- Side wall of the gear unit in a walking robot's hip. It ties the unit's three blocks together and carries one end of the cross shaft.
- Number: two a year.
- Datum: the cross shaft's axis; y across, z towards the motor.
- Bearing on the axis: 19 mm outside, with a 21 mm flange that lies on the plate's inner face.
- Motor block: y = ±18, z = 25.5 to 33.5; M3 threads at y = ±13.5 and 3 mm dowels at y = ±4.5, all at z = 29.5.
- Two end blocks: y = 25.5 to 32 on each side, z = -17 to 9; M3 threads at z = -13 and 5, a 3 mm dowel at z = -4, all at y = ±28.75.
- Gear cover: printed, fills the 31 mm between the walls, which close its sides. Its outline runs straight from y = ±14 at z = -30 to ±32.3 at z = -17, up to z = 9, and in to ±18 at z = 25.5.
- Load: 20 N m peak passes from one end block into two such walls, whose inner faces are 31 mm apart.
- Turning bolt heads pass 4.8 mm outside the inner face, within 20 mm of the axis.

The torque reaches the two walls as a pair of forces: 20 N m over 31 mm is 645 N in each. I give that force to the dowels and leave the M3 screws to clamp. A 3 mm dowel then sees 91 MPa in shear, and its hole in a 2.5 mm plate 86 MPa, which 6061-T6 bears easily. At 2.5 mm the plate also stays 2.3 mm clear of the turning bolt heads.

Everything lies in one plane, so the piece is cut flat by laser. The bearing hole is then reamed to 18.99 mm for a light press fit. The dowel holes are reamed together with the blocks, after the gears have been set.

The outline follows the blocks: 64.6 mm across the end blocks, 0.3 mm past each, narrowing to 36 mm at the motor. Below the end blocks it follows the gear cover, down to 28 mm across at z = -30.

The model, in build123d:

```python
"""Hip plate. Dowelled to both trunnions, the end blocks: the peak torque, 645 N in each wall, makes 91 MPa in a dowel and 86 MPa in its hole.

Drawn flat, with the shaft's axis at the origin: x here is the brief's y, and y is its z. The face at z = 2.5 has the bearing hole's lead-in and goes inward."""

from typing import NamedTuple
from build123d import *

PLATE = 2.5
LEAD_IN = 0.3
PITCH = {2: 0.4, 2.5: 0.45, 3: 0.5, 4: 0.7, 5: 0.8, 16: 1}  # M16 is a fine thread
CLEAR = {2: 2.4, 2.2: 2.6, 2.9: 3.4, 3: 3.4, 4: 4.5, 5: 5.5}
BEARINGS = {"6800": (10, 19, 5, 12.9), "686": (6, 13, 5, 8.2)}  # bore, outside, width, inner ring
SEAT_PRESS = 0.01  # housing seats are this much under the outer ring
UNIT_FRONT = 32
UNIT_BOTTOM = -30
TRUNNION_T = 6.5
UNIT_FLAT = (-17, 9)
UNIT_BOLT_Y, UNIT_BOLT_Z = UNIT_FRONT - TRUNNION_T / 2, (-13, 5)
MOTOR_PLATE_Y = 18
MOTOR_PLATE_Z = 25.5
MOTOR_PLATE_T = 8
MOTOR_PLATE_TOP = MOTOR_PLATE_Z + MOTOR_PLATE_T
MOUNT_Y, MOUNT_PIN_Y, MOUNT_Z = 13.5, 4.5, MOTOR_PLATE_Z + MOTOR_PLATE_T / 2
PIN_D = 3
TRUNNION_PIN_Z = sum(UNIT_BOLT_Z) / 2
Z = Vector(0, 0, 1)
UP = (Align.CENTER, Align.CENTER, Align.MIN)
SUB = Mode.SUBTRACT
BOTH = (-1, 1)


def frame(at=(0, 0, 0), z=Z, x=None):
    return Location(Plane(at, x_dir=x, z_dir=z))


def level(points, z):
    return [(x, y, z) for x, y in points]


def mirrored(half):
    """An outline from its +x half."""
    return [*half, *((-p[0], *p[1:]) for p in half[::-1] if p[0])]


def outline(points):
    """A polygon; a third number rounds that corner."""
    with BuildSketch() as shape:
        Polygon(*(p[:2] for p in points), align=None)
        for x, y, r in (p for p in points if len(p) > 2):
            fillet(shape.vertices().sort_by_distance((x, y, 0))[0], r)
    return shape.sketch


class Holes(NamedTuple):
    """kind: cut (with the outline, or printed), drill, tap, ream, match (reamed with its mates), seat (bored, with a shoulder) or flat (a counterbore)."""

    kind: str
    d: float
    at: list
    depth: float
    along: Vector = -Z
    blind: bool = False

    @property
    def core(self):
        return round(self.d - PITCH[self.d], 2) if self.kind == "tap" else round(self.d - 0.2, 1) if self.kind in ("ream", "match") else self.d

    @property
    def drilled(self):
        return self.depth + self.blind * (3 * PITCH[self.d] if self.kind == "tap" else 1 if self.kind in ("ream", "match") else 0)


def drill(*table):
    for h in table:
        with Locations(*(frame(p, h.along) for p in h.at)):
            Cylinder(h.d / 2, h.depth, align=UP, mode=SUB)
            if h.kind in ("ream", "seat") and h.d > 4:
                Cone(h.d / 2 + LEAD_IN, h.d / 2, LEAD_IN, align=UP, mode=SUB)
            if h.blind:
                Cylinder(h.core / 2, h.drilled, align=UP, mode=SUB)
                with Locations((0, 0, h.drilled)):
                    Cone(h.core / 2, 0, 0.3 * h.core, align=UP, mode=SUB)


def through(d, points, t=PLATE, kind="cut"):
    return Holes(kind, d, level(points, t), t)


MOUNT, MOUNT_PINS = ([(s * y, MOUNT_Z) for s in BOTH] for y in (MOUNT_Y, MOUNT_PIN_Y))
UNIT_BOLTS = [(s * UNIT_BOLT_Y, z) for s in BOTH for z in UNIT_BOLT_Z]
TRUNNION_PINS = [(s * UNIT_BOLT_Y, TRUNNION_PIN_Z) for s in BOTH]
BIG_SEAT, SMALL_SEAT = (round(size[1] - SEAT_PRESS, 2) for size in BEARINGS.values())
UNIT_EDGE = UNIT_FRONT + 0.3  # the plates stand a little past the trunnions
UNIT_OUTLINE = [(14, UNIT_BOTTOM, 4), (UNIT_EDGE, UNIT_FLAT[0], 3), (UNIT_EDGE, UNIT_FLAT[1], 3), (MOTOR_PLATE_Y, MOTOR_PLATE_Z)]
GEAR_PLATE_OUTLINE = mirrored([*UNIT_OUTLINE, (MOTOR_PLATE_Y, MOTOR_PLATE_TOP, 2)])
GEAR_PLATE_HOLES = [through(BIG_SEAT, [(0, 0)], kind="ream"), through(PIN_D, MOUNT_PINS, kind="match"), through(CLEAR[3], UNIT_BOLTS + MOUNT)]
HIP_PLATE_HOLES = [*GEAR_PLATE_HOLES, through(PIN_D, TRUNNION_PINS, kind="match")]
sketch = outline(GEAR_PLATE_OUTLINE)
holes = HIP_PLATE_HOLES
t = PLATE

with BuildPart() as part:
    extrude(sketch, t)
    drill(*holes)

result = part.part
```
